- Turns air pressure into a push on a gripper finger: 79 N at 0.7 MPa, stroke 2.6 mm, 2 million times.
- Datum: the stop collar in an anodised 12 mm bore, where the crown rests. The collar is 10 mm inside.
- At rest, the finger's tail touches the piston's back at 7.7 mm. Contact wanders from 1.2 mm above the bore's axis to 0.3 mm below. The tail's face is rounded at R4.
- At full stroke the tail leans over, and at the bore's lower edge it comes within 9.7 mm of the datum.
- The bore is fully round only up to 6.9 mm; a slot opens beyond.
- A bought lip seal needs a groove 9 mm across and 2.5 mm wide.
- A 6 × 2 mm magnet must be readable by a switch outside the bore.
- 2,000 a year.

Everything must fit in the 7.7 mm between stop and tail. The seal groove starts 1.1 mm behind the crown and ends at 3.6 mm. At full stroke that is 6.2 mm, still on round bore.

The skirt runs on to 7.0 mm for guidance. At full stroke its edge reaches 9.6 mm, just clear of the leaning tail at 9.7 mm. A skirt of the full 7.7 mm would hit it, so the last 0.7 mm is a pusher only 5.4 mm across. That is wide enough for the wandering contact.

The piston is turned from brass bar in two chuckings. Brass slides well on the anodised bore and lets the magnet's field through. The magnet goes into a 6.1 mm pocket from the crown, which leaves 1.45 mm of wall under the groove. The diameter is 11.92 mm.

CAD program (CadQuery, mm):

```python
"""Piston. The crown at z = 0 rests on the bore's collar; the pusher on its back bears on the finger's tail."""

import cadquery as cq

pivot_x = 7.25                      # each pivot from the centre line
bore_d = 12
collar_w = 1
tail_x = -3.65
tail_w = 2.7
piston_d, piston_chamfer = 11.92, 0.2                   # 0.055 of play in the anodised bore, which the skirt never leaves
pusher_d, pusher_h = 5.4, 0.7
gland_d, gland_z, gland_w = 9, 1.1, 2.5                 # JIS B 2406 P9 groove
magnet_hole_d = 6.1
magnet_hole_l = 3.5
piston_l = pivot_x - tail_x - tail_w - collar_w / 2

piston = (
    cq.Workplane("XY")
    .circle(piston_d / 2)
    .extrude(piston_l - pusher_h)
    .edges("%CIRCLE")
    .chamfer(piston_chamfer)
    .faces(">Z")
    .workplane()
    .circle(pusher_d / 2)
    .extrude(pusher_h)
    .faces(">Z")
    .edges()
    .chamfer(piston_chamfer)
)

gland = (
    cq.Workplane("XY")
    .workplane(offset=gland_z)
    .circle(bore_d / 2)
    .circle(gland_d / 2)
    .extrude(gland_w)
)
magnet_hole = cq.Workplane("XY").circle(magnet_hole_d / 2).extrude(magnet_hole_l)

result = piston.cut(gland).cut(magnet_hole)
```
